A small motion sensor rides on the back of the camera cradle in a drone's gimbal. Its board is 18 mm wide, 20 mm high and 1 mm thick, its corners rounded to 1 mm, with parts and solder joints on one face that need 3.5 mm of room. Design the cover that carries the board and protects it.

The cradle's back is flat, and that is your datum. It has two M2 threads, one 15 mm above and one 15 mm below the board's middle; the metal there is 3 mm thick. The sensor's lead, 1.2 mm across, leaves to the left at mid-height and flexes whenever the camera tilts. Its solder joints must not feel that. You may stand up to 12 mm off the cradle.

Sun and dust, no rain, negligible load. We build 1,000 aircraft a year with one each.

The board lies against the cover's roof with its parts facing the cradle, so the cover is both holder and lid. The pocket is 4.6 mm deep: 1 mm for the board and 3.6 mm for what stands on it. With a 1.4 mm roof the cover stands 6 mm high, half the room allowed.

The board has 0.1 mm a side, which a little glue fills. Walls are about 1.4 mm. Two ears, 1.6 mm thick, take the M2 screws through 2.4 mm holes.

A notch in the left wall grips the lead. If it were as wide as the lead, 1.2 mm at its floor, its sides would stand 1.26 mm apart at the lead's middle, so the lead would slide and the flexing pull would reach the solder. The notch is therefore 0.9 mm wide at its floor: that leaves 0.96 mm at the lead's middle and squeezes it by a fifth. At the rim it is 1.28 mm wide, so the lead goes in freely and is then pressed home to the floor. The 2 mm or so of notch left between lead and cradle would let dust in. Neutral-cure silicone fills it to the rim, which keeps the lead in and the dust out.

ASA stands the sun. The cover is moulded in two halves that part at its rim. The notch opens toward the rim with 3° of draft, so it needs no side core.

CAD program (build123d, mm):

```python
"""Sensor cover, lying on its rim: z = 0 is the cradle's back, z points away from it, and y is up from the board's middle."""

from build123d import *

GLUE = 0.1  # bond line
WALL = 2.0
RIB = 1.6
DRAFT = 1.0
SHUT_OFF = 3.0


def both(half):
    return -half, half


CLEAR_HOLES = {2: 2.4, 2.5: 2.9, 3: 3.4}
THIN_BOARD = 1.0
SENSOR_BOARD = (18.0, 20.0)
SENSOR_SCREW_Z = 15.0


def outline(corners):
    """A face from (x, y, corner radius) points."""
    with BuildSketch() as sketch:
        with BuildLine():
            Polyline(*[c[:2] for c in corners], close=True)
        make_face()
        for x, y, radius in corners:
            if radius:
                fillet(sketch.vertices().sort_by_distance((x, y, 0))[0], radius)
    face = sketch.face()
    return face if face.normal_at().Z > 0 else -face


def prism(plane, corners, start, end):
    """A flat figure on a plane, drawn out between two distances along the plane's normal."""
    figure = outline([(*c, 0)[:3] for c in corners])
    return Solid.extrude(plane.offset(start) * figure, plane.z_dir * (end - start))


def drafted(solid, neutral, draft):
    """Leans the faces that lie along the neutral plane's normal: the solid narrows that way, or widens if the draft is negative."""
    return solid.draft([face for face in solid.faces() if abs(face.normal_at().dot(neutral.z_dir)) < 0.3], neutral, draft)


def tapered(plane, corners, start, end, draft=DRAFT):
    """A prism with draft, which has the figure's size at start."""
    return drafted(prism(plane, corners, start, end), Plane(plane.offset(start).origin, z_dir=plane.z_dir * (end - start)), draft)


def oblong(x, y, radius=0.0):
    (x0, x1), (y0, y1) = sorted(x), sorted(y)
    return [(x0, y0, radius), (x1, y0, radius), (x1, y1, radius), (x0, y1, radius)]


def pad(x, y, z, radius=0.0, draft=DRAFT):
    """A drafted block, rib or pocket, full size at the first z."""
    return tapered(Plane.XY, oblong(x, y, radius), *z, draft)


SENSOR_RISE, SENSOR_EAR, SENSOR_LEAD = 4.6, 1.6, 1.2
LEAD_SQUEEZE = 0.3  # at the notch's floor; a little less at the lead's middle


def sensor_notch():
    """The lead's way out through the left wall: it grips the lead at its floor and widens toward the rim. Silicone fills the rest."""
    return pad((-SENSOR_BOARD[0] / 2 - WALL, 0), both((SENSOR_LEAD - LEAD_SQUEEZE) / 2), (SENSOR_RISE - THIN_BOARD, 0), draft=-SHUT_OFF)


width, height = SENSOR_BOARD
with BuildPart() as cover:
    add(pad(both(width / 2 + RIB), both(height / 2 + RIB), (0, SENSOR_RISE + 1.4), RIB))
    with BuildSketch():
        SlotCenterToCenter(2 * SENSOR_SCREW_Z, 6.4, rotation=90)
    extrude(amount=SENSOR_EAR)
    add([pad(both(width / 2 + GLUE), both(height / 2 + GLUE), (SENSOR_RISE, 0), 0.8, -DRAFT), sensor_notch()], mode=Mode.SUBTRACT)
    with Locations(*[(0, s * SENSOR_SCREW_Z, SENSOR_EAR) for s in (1, -1)]):
        Hole(CLEAR_HOLES[2] / 2)

result = cover.part
```
